A long window in a vehicle's chassis wall lets cables out and a hand in, and has to be closed against soil and wheel spray between services. With its rubber edge trim on, the opening is 286 x 40 mm with 14 mm corner radii, and the trim is 8 mm thick. Four cables cross at mid-height: one of 8 mm in the middle, one of 5 at 110 to one side, and two of 3 at 126 to either side. It must come out without tools and go back many times, and 20 are needed a year.

The closure has to seal round a rubber edge and four cables at once and still come out by hand. A rigid lid would need a gasket, glands and fasteners. A block of closed-cell foam does it alone, and soaks up no water.

It is 287 x 41 mm, 0.5 mm larger than the opening all round. That squeeze holds and seals it. Its 10 mm thickness stands 1 mm proud of the trim on both sides, so the whole width of the rubber seals and fingertips find an edge.

The four holes are 7, 4, 2 and 2 mm, each 1 mm smaller than its cable. Holes of the cables' own diameters would leave the foam no squeeze on the sheaths, and spray could creep in along them. The smaller ones give the same 0.5 mm all round as at the edge. A knife slit, made at fitting, lets each cable in from the side without unplugging it.

The outline is laser-cut from sheet, and a hollow drill takes out the small holes cleanly. No die is needed for twenty a year.

The part in build123d (millimetres):

```python
"""Window plug. Closed-cell foam against soil and spray. A hand pulls it out; the slits to its holes are left out.
Drawn in its place in the vehicle's left wall: x points out through the wall, y to the rear, z up from the floor. The window's middle is at (88, 0, 252)."""

import math
from build123d import *

WALL_X = 90
WALL_T = 4
TUNNEL_X = WALL_X - WALL_T
WINDOW_Y, WINDOW_Z, WINDOW_R, TRIM_T = 145, (230, 274), 16, 2  # through the walls: for cables, and for a hand at plugs and fuses
WINDOW_PLUG_T, WINDOW_WAY_Z = 10, 252
WINDOW_LEADS = {"wheel": (0, 8), "scanner": (-110, 5), "front corner": (-126, 3), "rear corner": (126, 3)}  # y in the left wall, and the cable's diameter
CUT = Mode.SUBTRACT
ORIGIN = ((0, 0),)


def rod(d, z, at=ORIGIN, on=Plane.XY, mode=Mode.ADD):
    with Locations(on), Locations(*[(u, v, sum(z) / 2) for u, v in at]):
        Cylinder(d / 2, abs(z[1] - z[0]), mode=mode)


def holes(d, z, at=ORIGIN, on=Plane.XY):
    rod(d, z, at, on, CUT)


def both(half):
    return (-half, half)


def outline(points, on=Plane.XY):
    """A face through the corners (u, v), or (u, v, radius)."""
    runs = []
    for k, (u, v, *radius) in enumerate(points):
        p = Vector(u, v)
        if not radius or not radius[0]:
            runs.append((p,))
            continue
        a, b = ((Vector(*points[i % len(points)][:2]) - p).normalized() for i in (k - 1, k + 1))
        half = math.radians(a.get_angle(b)) / 2
        reach = radius[0] / math.tan(half)
        runs.append((p + a * reach, p + (a + b).normalized() * (radius[0] / math.sin(half) - radius[0]), p + b * reach))
    edges = []
    for run, after in zip(runs, runs[1:] + runs[:1]):
        edges += [Edge.make_three_point_arc(*run)] if len(run) > 1 else []
        edges += [Edge.make_line(run[-1], after[0])] if (run[-1] - after[0]).length > 1e-6 else []
    return on * Face(Wire(edges))


def rectangle(u, v, radius=0, on=Plane.XY):
    return outline([(u[0], v[0], radius), (u[1], v[0], radius), (u[1], v[1], radius), (u[0], v[1], radius)], on)


def slab(u, v, z, radius, on=Plane.XY, mode=Mode.ADD):
    extrude(rectangle(u, v, radius, on.offset(z[0])), z[1] - z[0], dir=on.z_dir, mode=mode)


def window(grow, x, mode):
    slab(both(WINDOW_Y + grow), (WINDOW_Z[0] - grow, WINDOW_Z[1] + grow), x, WINDOW_R + grow, Plane.YZ, mode)


with BuildPart() as plug:
    x = [(TUNNEL_X + WALL_X) / 2 + t for t in both(WINDOW_PLUG_T / 2)]
    window(0.5 - TRIM_T, x, Mode.ADD)
    for y, d in WINDOW_LEADS.values():
        holes(d - 1, x, [(y, WINDOW_WAY_Z)], Plane.YZ)  # squeezes the sheath by 0.5 all round, as at the edge

result = plug.part
```
